- Cushions the closed end of a quartz furnace tube against a steel wall, and closes the gap between them.
- Wall: upright stainless sheet, with a round opening of 200 mm on the nominal axis. The tube's domed end reaches through it and narrows to a neck, 20 mm thick, behind the wall. A 13 mm thermocouple well passes 86 mm below the tube's axis.
- Behind the wall: a plug of soft fibre blanket, 25 mm thick, which is closed round the neck and the well and shuts the opening.
- Tube: 212 mm outside, with a rounded shoulder of 16 mm radius that is pushed toward the wall with 16 N.
- The tube can be set up to 6.5 mm off the axis, both sideways and in height.
- The tube's stopping place is 6 mm in front of the wall.
- About 450 °C behind the shoulder.
- The tube is taken out and put back several times a year.
- 20 a year.

Quartz must not meet a steel edge, and rubber or felt would burn at 450 °C. I use soft ceramic fibre blanket, which gives under the shoulder and closes the gap around it while the tube is on the axis.

It is a flat ring, 6 mm thick to match the stopping place. The 200 mm bore follows the wall's opening, so nothing hangs into the way of the neck or the well. The well needs that room: with the tube set low and to one side, it reaches √(6.5² + 92.5²) + 6.5 = 99 mm from the opening's middle.

The outside follows from the tube's adjustment. At the corner of its range the tube is 9 mm off the axis, and its edge reaches 106 + 9 = 115 mm. A ring of 256 mm reaches 128 mm, so the tube never runs off its outer edge. On the other side it then falls 3 mm short of the bore's edge, and leaves a crescent open. The shoulder's rounding widens it: the rounding's centre lies 19 mm inward of the bore's edge and 12.7 mm in front of it, so the gap is √(19² + 12.7²) - 16 = 7 mm. On the axis the shoulder only just meets the bore's edge, so the gap begins to open at once: 3 mm off the axis it is √(13² + 12.7²) - 16 = 2.2 mm. Off the axis the ring alone does not close the gap. The plug behind the wall has to, so the furnace must not be heated without it. The ring's width gives a band of 28 mm to cement to the wall, which keeps the ring in place when the tube is drawn out.

A laser cuts it from the blanket without a die.

The model, in CadQuery:

```python
"""Dome collar. It lies flat here: z = 0 is the face on the wall, and z runs along the axis toward the tube."""

import cadquery as cq

PORT_FELT_D, PORT_FELT_T, DOME_PORT = 256, 6, 200  # the ring's outside, thickness and bore; the tube's shoulder stops on it


def make_ring(outside, inside, high):
    return cq.Workplane("XY").circle(outside / 2).circle(inside / 2).extrude(high)


def make_dome_collar():
    return make_ring(PORT_FELT_D, DOME_PORT, PORT_FELT_T)


result = make_dome_collar()
```
